Along the front of a toy rack's upper shelf runs a rail that carries nine tack hooks and keeps round handles up to 20 mm thick from rolling off. Taking the middle of the shelf's thickness and of the rack's width as datum, the 6 mm shelf has five front tabs, 30 mm wide, 6 mm long and 139.5 mm apart, on which the rail must hold by friction; the sides, with faces 294 and 300 mm out, have openings that grip a 30 mm high, 6 mm thick end centred on the shelf; and the hooks, 6 mm thick at 66 mm pitch, clasp 6 mm of rail, lie flat on its front and reach 5.8 mm below their seats behind it, where they must clear the shelf. Each hook brings 10 N and the shelf another 15 N, with half as much again to be survived and 1 mm of sag wanted, on 500 rails a year.

The sides' openings and the hooks suit a plain strip of 30 x 6 mm, laser-cut from plywood. At 600 mm long, the ends finish flush with the sides, and 0.5 mm chamfers help them in. The top edge stands 12 mm above the shelf, more than a 20 mm handle's radius.

Five slots take the shelf's tabs, each with a rib at both ends that is 0.1 mm tight on the tab's cut edges. The tabs end flush with the front, so hooks can lie across them.

The notches are 6.1 mm wide and 6 mm deep. Their floors are 9 mm above the datum, so a hook clears the shelf by 0.2 mm, and 5.9 mm of wood remains over the slots. At the middle notch the section modulus is 486 mm³. The full 105 N gives 105 x 588 / 8 / 486 = 16 MPa, and 24 MPa with the overload, against 36 MPa allowed.

Sag misses its target: about 2 mm, the price of keeping the openings' 30 mm height along the whole rail.

CAD program (FreeCAD, mm):

```python
"""Hook rail: the slotted strip that also serves as the rack's lower rail, with a notch for each hook.

X runs across from the rack's middle, Y up from the middle of the shelf's thickness, Z through the rail from its middle.
"""

import FreeCAD as App
import Part
from FreeCAD import Vector

PLY = 6
PLY_BAND = 0.1  # a batch is sorted to this much either way
PLAY = 0.2  # in slots
GRIP = 0.1  # interference of ribs on tabs and hooks on the rail
RIB = 1  # radius of a crush rib
LEAD_IN = 0.5  # chamfer on what enters a slot
WIDTH = 600
TAB = 30  # width of the shelf's tabs
INSIDE = WIDTH - 2 * PLY
FRONT_TABS = 5
FRONT_PITCH = (INSIDE - TAB) / (FRONT_TABS - 1)
RAIL_HEIGHT = 30
LIP = (RAIL_HEIGHT - PLY) / 2  # above the shelf
NOTCH = LIP / 2  # hook and rail are halved into each other
HOOKS, HOOK_PITCH = 9, 66


def centred_box(length, width, height):
    return Part.makeBox(
        length, width, height, Vector(-length / 2, -width / 2, -height / 2)
    )


def row(shape, pitch, count):
    """Copies of a shape along X, centred on where it stands."""
    return [
        shape.translated(Vector((i - (count - 1) / 2) * pitch, 0, 0))
        for i in range(count)
    ]


def ribbed_slot(length):
    """Slot along X with a crush rib at each end: it grips a tab's cut edges, whatever the sheet's thickness."""
    rib = Part.makeCylinder(RIB, 2 * PLY, Vector(0, 0, -PLY))
    ribs = row(rib, length - GRIP + 2 * RIB, 2)
    return centred_box(length + 2 * PLAY, PLY + PLAY, PLY).cut(ribs)


def make_lower_rail():
    slots = row(ribbed_slot(TAB), FRONT_PITCH, FRONT_TABS)
    rail = centred_box(WIDTH, RAIL_HEIGHT, PLY)
    corners = [e for e in rail.Edges if e.BoundBox.ZLength > PLY / 2]
    return rail.makeChamfer(LEAD_IN, corners).cut(slots)


notch = centred_box(PLY + PLY_BAND, NOTCH, PLY).translated(
    Vector(0, (RAIL_HEIGHT - NOTCH) / 2, 0)
)
notches = row(notch, HOOK_PITCH, HOOKS)

result = make_lower_rail().cut(notches)
Part.show(result)
```
